Air and coolant enter a fuel cell stack through its aluminium lower plate, which they must not touch. This piece lines the passage and takes the hose fitting. Datum: the port's axis, z = 0 on the plate's top face.

- Plate 25 mm thick, bored 44 mm. A square seat, 44.5 mm across with 11 mm corner radii, is sunk 6 mm into its top.
- Live steel end sheet at z = 8, with a 28 mm hole; the joint to it must be tight.
- Room above the plate: 49.3 mm diameter at the plate, widening to 49.6 mm at z = 8.
- Fitting from below: G1 male, 60 N m at most, sealing on a face 43.2 mm in diameter that stands 2 mm proud of the plate.
- Air or deionised glycol and water, 1.7 bar gauge, 90 °C.
- 2,000 a year.

The fitting's torque decides the shape. A round sleeve would spin, so four flats, 44.4 mm across and 5.5 mm high, sit under the head and lock in the square seat. By estimate they bear about 90 MPa at 60 N m, which a torque test must confirm.

The 49 mm head is 8 mm high and lies trapped between plate and end sheet. A groove 1.5 mm deep in its top holds a 32 x 2 O-ring, squeezed by 25%. The shank is 43.8 mm in diameter and 27 mm long, so its end stands 2 mm proud. With a 0.3 mm chamfer that end leaves exactly the 43.2 mm sealing face.

PPS-GF40 resists hot glycol and insulates. Turning from tube gives a true G1 thread, 20 mm deep, and flat sealing faces without a threaded mould core. The flats and groove are milled. At the thread the wall is still 5.3 mm.

CAD program (CadQuery, mm):

```python
"""Port sleeve."""

import cadquery as cq

LOWER_H = 25
INSULATOR_T = 8
LOWER_DECK = 5.5
LARGE_PORT = dict(head=49, flats=44.5, shank=44, bore=28, thread=33.25, core=30.4, depth=20, ring=32)
CORD, GROOVE_W, GROOVE_DEPTH = 2, 2.7, 1.5
SLEEVE_PLAY, SLEEVE_LEAD, RUN_OUT = 0.2, 0.3, 4
KEY_H = LOWER_DECK
KEY_PLAY = 0.1
SHANK_L = LOWER_H + 2  # the sealing face stands proud of the plate
port = LARGE_PORT

head = cq.Workplane("XY").circle(port["head"] / 2).extrude(INSULATOR_T)
key = (
    cq.Workplane("XY")
    .circle(port["head"] / 2)
    .extrude(-KEY_H)
    .intersect(
        cq.Workplane("XY")
        .rect(port["flats"] - KEY_PLAY, port["flats"] - KEY_PLAY)
        .extrude(-KEY_H)
    )
)
shank = (
    cq.Workplane("XY")
    .circle((port["shank"] - SLEEVE_PLAY) / 2)
    .extrude(-SHANK_L)
    .faces("<Z")
    .edges()
    .chamfer(SLEEVE_LEAD)
)

sleeve = (
    head.union(key)
    .union(shank)
    .faces("<Z")
    .workplane()
    .cboreHole(port["bore"], port["core"], port["depth"] + RUN_OUT)
    .faces("<Z")
    .workplane()
    .hole(port["thread"], port["depth"])
    .faces(">Z")
    .workplane()
    .circle((port["ring"] + CORD + GROOVE_W) / 2)
    .circle((port["ring"] + CORD - GROOVE_W) / 2)
    .cutBlind(-GROOVE_DEPTH)
)

result = sleeve
```
